This is the upper case of a 25-key controller: panel, front and rear skirts. Datum: x from the front edge back, y from the middle leftward, z=0 on the panel face.

- Keys fill x=5–85, y=±147.3; the front skirt must stay below z=-11.5 there. Their spines, top z=-5.2, x=91.5–98.3, may take load between screw heads at y=142.8/100.3/59.8/14.8/4.9/-37.7/-78.2/-123.2.
- Lower case, 318x181, with end walls: screws from below at z=-13, (101.5/173,±152.5/-36/37.5), and z=-11, (16,±152.5).
- Main board, top z=-9: screws (120.2,-60.5) (120.2,-121.5) (146,-121.5) (170,-60.5) (136.75,2.5) (136.75,72.5) (128.75,130).
- Pads, 29 mm square: x=119/154.5, y=90/55/20/-15; 2 mm mat, 0.2 mm above the board.
- Buttons, 8x13.5, on 1 mm mats: x=108.5/122/135.5, y=119/141; x=108.5, y=-50/-72/-94/-124.
- Knobs, 15.6 mm, 270° sweep: x=130.5/161.5, y=-45/-75.5/-106/-136.5.
- Stick: 15.6 mm cap, 13 mm radius dome about (158,130,-12.5); board top z=-19, screws (158,113/147).
- Pedal jack under the board: 9.5 mm nose, rear, (y,z)=(-91,-17.1).

A hand leans with 50 N. Yearly: 200,000.

Everything hangs from or passes through the panel, so the shell is one ABS injection moulding with a 2 mm wall and all openings along the pull. A textured tool gives the matt face.

The key opening leaves the front skirt as a strip about 11 mm high and 297 mm long. It would bow, so six hooks locate it in the lower case. A tongue inside each end wall closes the seam.

Behind the keys, six props stand on the key spines and pass the hand's load down. Cross ribs stiffen the panel there.

Ribs round every pad and button squeeze the mats by 0.25 mm against the board and keep each lamp's light in its own cell. Windows clear pads and buttons by 0.3 mm a side, and knobs by 0.5 mm. The stick's 16.6 mm hole is countersunk.

The jack's notch is open downward, so the board comes in from below. Eleven dots round each knob mark its sweep, the two end ones larger.

The model, in FreeCAD:

```python
"""Top shell."""

import FreeCAD as App
import Part
from FreeCAD import Vector
from math import cos, radians, sin, tan

DEPTH, HALF, WALL, TILT = 181, 159, 2, 1.5
DRAFT, RIB, FIT = 0.6, 1.2, 0.3
FRONT_Z, REAR_Z, FRONT_LEAN, REAR_LEAN = -22.5, -24.5, 14, 4.5
EDGE_R = 6
BEVEL = 4
LAND = 0.4
END_WALL = 2.8
SHELL_HALF = HALF - BEVEL + WALL - LAND  # the shell laps 0.4 over each end wall
GATE_X = DEPTH - 0.1  # a narrow land for the gate, low on the rear skirt
BASE_Z, BASE_X = -25.6, (12.5, 166)
WELL_X, WELL_HALF, WELL_R = 86, 148.6, 1.4
RAIL_Z, FRONT_WALL_X = -11.5, 5.1  # top of the front skirt, and the tray's wall behind it
CHEEK_Z = -7
PILOT_D = 2.3
BOSS_D = 5.8
END_SCREW_Y = 152.5
CASE_SCREWS = [(x, y, -13) for x in (101.5, 173) for y in (-END_SCREW_Y, -36, 37.5, END_SCREW_Y)]
CASE_SCREWS += [(16, y, -11) for y in (-END_SCREW_Y, END_SCREW_Y)]
MAIN_SCREWS = [(120.2, -60.5), (120.2, -121.5), (146, -121.5), (170, -60.5), (136.75, 2.5), (136.75, 72.5), (128.75, 130)]
PITCH = 19.7
OCTAVE = 7 * PITCH
OCTAVES = [7.5 * PITCH - i * OCTAVE for i in range(3)]
FACE_X = 13
KEY_Z = -10
SPINE_X = 91.5
SPINE_T = 1.6
SPINE_Z = [KEY_Z + i * SPINE_T for i in range(3)]
SPINE_PROPS = [y - p for y in OCTAVES[:2] for p in (26, 68, 104)]  # the panel bears through the spines on the tray
HOOKS, HOOK_W, HOOK_X = [side * i * PITCH for side in (-1, 1) for i in (1.5, 3.5, 5.5)], 2, 3.5  # the front skirt hooks into the tray
PCB = 1.6
MAIN_Z = -9
MAT_T = 1
PAD_MAT_T = 2
SQUEEZE = 0.25
FILM_T = 0.1
PAD_MAT_Z = MAIN_Z + 2 * FILM_T  # on the spacer and the sensor sheet
PAD = 29
PAD_PITCH = 35
PAD_ROWS = (119, 154.5)
PADS = [(x, 90 - i * PAD_PITCH) for x in PAD_ROWS for i in range(4)]
PAD_MID = (136.75, 37.5)
BUTTON = (8, 13.5)
BUTTON_ROW = 13.5
BUTTON_PITCH = 22
BUTTON_X = 108.5
PAD_BUTTONS = [(BUTTON_X, -50 - i * BUTTON_PITCH) for i in range(3)]
MODE_BUTTONS = [(BUTTON_X + i * BUTTON_ROW, 119 + j * BUTTON_PITCH) for i in range(3) for j in range(2)]
BLACK_BUTTONS = [MODE_BUTTONS.pop(0), (BUTTON_X, -124)]
BUTTONS = MODE_BUTTONS + PAD_BUTTONS + BLACK_BUTTONS
KNOBS = [(x, -45 - i * 30.5) for x in (161.5, 130.5) for i in range(4)]
KNOB_D = 15.6
KNOB_SWEEP = 270
DIAL_R = 10
DOTS = 11
STICK = (158, 130)
STICK_HOLE_D = 16.6
STICK_Z = -19
STICK_SCREWS = [(STICK[0], STICK[1] + y) for y in (-17, 17)]
JACK_Y = -91
JACK_DROP = 6.5
JACK_NOSE_D = 9.5
UNDER_Z = MAIN_Z - PCB


def slope(angle):
    return tan(radians(angle))


def base_z(x):
    return BASE_Z - x * slope(TILT)


def block(x0, x1, y0, y1, root, tip, draft=DRAFT):
    """A drafted block that grows from the level root, and has these sizes at the level tip."""
    h = abs(tip - root)
    more = h * slope(draft)
    dx, dy = (x1 - x0) / 2, (y1 - y0) / 2
    wedge = Part.makeWedge(-dx - more, 0, -dy - more, -dy, -dx, dx + more, h, dy + more, dy, dx)
    turn = App.Rotation(Vector(1, 0, 0), 90 if tip > root else -90)
    wedge.Placement = App.Placement(Vector((x0 + x1) / 2, (y0 + y1) / 2, root), turn)
    return wedge


def post(x, y, d, root, tip):
    """A drafted round post that is d across at its tip."""
    h = abs(tip - root)
    return Part.makeCone(d / 2 + h * slope(DRAFT), d / 2, h, Vector(x, y, root), Vector(0, 0, tip - root))


def across(points):
    """An outline in x and z, run along the keyboard."""
    corners = [Vector(x, -HALF, z) for x, z in points]
    return Part.Face(Part.makePolygon(corners + corners[:1])).extrude(Vector(0, 2 * HALF, 0))


def hood(inset):
    """Front, top and rear of the case, set in by inset; it runs on below the base."""
    def front(z):
        return (z - FRONT_Z) * slope(FRONT_LEAN) + inset / cos(radians(FRONT_LEAN)), z

    def rear(z):
        return DEPTH - (z - REAR_Z) * slope(REAR_LEAN) - inset / cos(radians(REAR_LEAN)), z

    body = across([front(-35), rear(-35), rear(-inset), front(-inset)])
    top = [e for e in body.Edges if abs(e.CenterOfMass.y) < 1 and e.CenterOfMass.z > -EDGE_R]
    return body.makeFillet(EDGE_R - inset, top)


def bevelled():
    """The hood with the bevel round each end."""
    body = hood(0)
    ends = [e for e in body.Edges if abs(e.CenterOfMass.y) > HALF - 0.01 and e.CenterOfMass.z > -34]
    return body.makeChamfer(BEVEL, ends)


def belly():
    """All that lies above the bevelled base."""
    return across([(-12, 30), (-2, FRONT_Z + 1), (4, FRONT_Z - 2), *[(x, base_z(x)) for x in BASE_X],
                   (DEPTH - 4, REAR_Z - 3.6), (DEPTH + 2, REAR_Z + 1.8), (DEPTH + 12, 30)])


def key_opening():
    return block(-10, WELL_X, -WELL_HALF, WELL_HALF, 1, RAIL_Z)


def jack_notch():
    # In the rear skirt, for the pedal jack
    r = JACK_NOSE_D / 2 + FIT
    foot = r + 10 * slope(2)
    x, z = DEPTH - 4, UNDER_Z - JACK_DROP
    left, top, right = Vector(x, JACK_Y - r, z), Vector(x, JACK_Y, z + r), Vector(x, JACK_Y + r, z)
    arc = Part.Arc(left, top, right).toShape()
    sides = Part.makePolygon([right, Vector(x, JACK_Y + foot, z - 10), Vector(x, JACK_Y - foot, z - 10), left])
    return Part.Face(Part.Wire([arc] + sides.Edges)).extrude(Vector(5, 0, 0))


def pilot(x, y, mouth, floor):
    return post(x, y, PILOT_D - 2 * abs(mouth - floor) * slope(DRAFT), mouth, floor)


def rail_hook():
    """A rib behind the front skirt. Its finger slides down the tray's front wall into a slot."""
    back = FRONT_WALL_X - 0.2
    outline = [(back, RAIL_Z), (back - 0.13, -24), (HOOK_X + 0.6, -24), (HOOK_X + 0.15, -23.2), (HOOK_X + 0.1, -21.9), (1.5, -21), (HOOK_X, RAIL_Z)]
    return across(outline).common(block(0, FACE_X, -HOOK_W / 2, HOOK_W / 2, RAIL_Z, -24))


def window(x, y, width, length, r):
    """A cutter through the panel, with round corners."""
    box = Part.makeBox(width, length, WALL, Vector(x - width / 2, y - length / 2, -WALL))
    return box.makeFillet(r, [e for e in box.Edges if e.BoundBox.ZLength > WALL / 2])


tongues = [
    block(0, DEPTH, y - 0.5, y + 0.5, -1, -5, draft=4).common(hood(WALL - 0.5))
    for y in (-(HALF - END_WALL - 0.85), HALF - END_WALL - 0.85)
]
room = hood(WALL).cut(block(-10, WELL_X - 1, -WELL_HALF - 1.6, WELL_HALF + 1.6, 1, CHEEK_Z))
shell = bevelled().common(Part.makeBox(2 * GATE_X, 2 * SHELL_HALF, 100, Vector(-GATE_X, -SHELL_HALF, -50)))
shell = shell.common(belly()).cut(room).cut(key_opening()).cut(jack_notch())
well_edge = min(shell.Edges, key=lambda e: (e.CenterOfMass - Vector(WELL_X, 0, 0)).Length)
shell = shell.makeFillet(WELL_R, [well_edge])

# A tongue inside each end wall closes the seam, centres the shell and backs the wall; hooks hold the front skirt
shell = shell.fuse(tongues)
hook = rail_hook()
shell = shell.fuse([hook.translated(Vector(0, y, 0)) for y in HOOKS])

# Stiffeners behind the keys and from the cheeks to the screws, and props that stand on the key spines
screw_x, cheek = CASE_SCREWS[0][0], WELL_HALF + 0.9
shell = shell.fuse([block(x - RIB / 2, x + RIB / 2, -cheek, cheek, -1, z) for x, z in ((SPINE_X - 0.4, -4.4), (screw_x, -6))])
shell = shell.fuse([block(WELL_X - 3, screw_x, y - RIB / 2, y + RIB / 2, -1, -8) for y in (-cheek, cheek)])
shell = shell.fuse([block(SPINE_X, screw_x, y - RIB / 2, y + RIB / 2, -1, SPINE_Z[2] + SPINE_T) for y in SPINE_PROPS])

# Ribs that clamp the mats and part the pads' light
clamp = MAIN_Z - SQUEEZE
frames = [(x - BUTTON_ROW / 2, x + BUTTON_ROW / 2, y - 9.2, y + 9.2) for x, y in BUTTONS]
ribs = sorted({rib for a, b, c, d in frames for rib in ((a, a, c, d), (b, b, c, d), (a, b, c, c), (a, b, d, d))})
shell = shell.fuse([block(a - RIB / 2, b + RIB / 2, c - RIB / 2, d + RIB / 2, -1, clamp + MAT_T) for a, b, c, d in ribs])
x0, x1, y0, y1 = PAD_ROWS[0] - 16.9, PAD_ROWS[1] + 16.9, PADS[3][1] - 16.9, PADS[0][1] + 16.9
ribs = [(x, x, y0, y1) for x in (x0, PAD_MID[0], x1)] + [(x0, x1, y, y) for y in (y0, y1, *[y + PAD_PITCH / 2 for _, y in PADS[1:4]])]
shell = shell.fuse([block(a - RIB / 2, b + RIB / 2, c - RIB / 2, d + RIB / 2, -1, PAD_MAT_Z + PAD_MAT_T - SQUEEZE) for a, b, c, d in ribs])

# Screw bosses
bosses = CASE_SCREWS + [(*p, MAIN_Z) for p in MAIN_SCREWS] + [(*p, STICK_Z) for p in STICK_SCREWS]
shell = shell.fuse([post(x, y, BOSS_D, -1, z) for x, y, z in bosses]).removeSplitter()
shell = shell.cut([pilot(x, y, z, -1.4) for x, y, z in bosses])

# Windows
pad_windows = [window(x, y, PAD + 2 * FIT, PAD + 2 * FIT, 1.5 + FIT) for x, y in PADS]
button_windows = [window(x, y, BUTTON[0] + 2 * FIT, BUTTON[1] + 2 * FIT, 1 + FIT) for x, y in BUTTONS]
knob_windows = [Part.makeCylinder(KNOB_D / 2 + 0.5, WALL, Vector(x, y, -WALL)) for x, y in KNOBS]
shell = shell.cut(pad_windows).cut(button_windows).cut(knob_windows)
sink_r = STICK_HOLE_D / 2 + 1
shell = shell.cut(Part.makeCylinder(STICK_HOLE_D / 2, WALL, Vector(*STICK, -WALL)))
shell = shell.cut(Part.makeCone(sink_r, 0, sink_r / slope(82 / 2), Vector(*STICK, 0), Vector(0, 0, -1)))

# The dots that each knob is read by, larger at its two stops
dots = []
for i in range(DOTS):
    angle = radians(-KNOB_SWEEP / 2 + i * KNOB_SWEEP / (DOTS - 1))
    r = 0.5 if i in (0, DOTS - 1) else 0.35
    dots += [Part.makeCylinder(r, 0.3, Vector(x + DIAL_R * cos(angle), y + DIAL_R * sin(angle), -0.3)) for x, y in KNOBS]
shell = shell.cut(dots)

result = shell.removeSplitter()
Part.show(result)
```
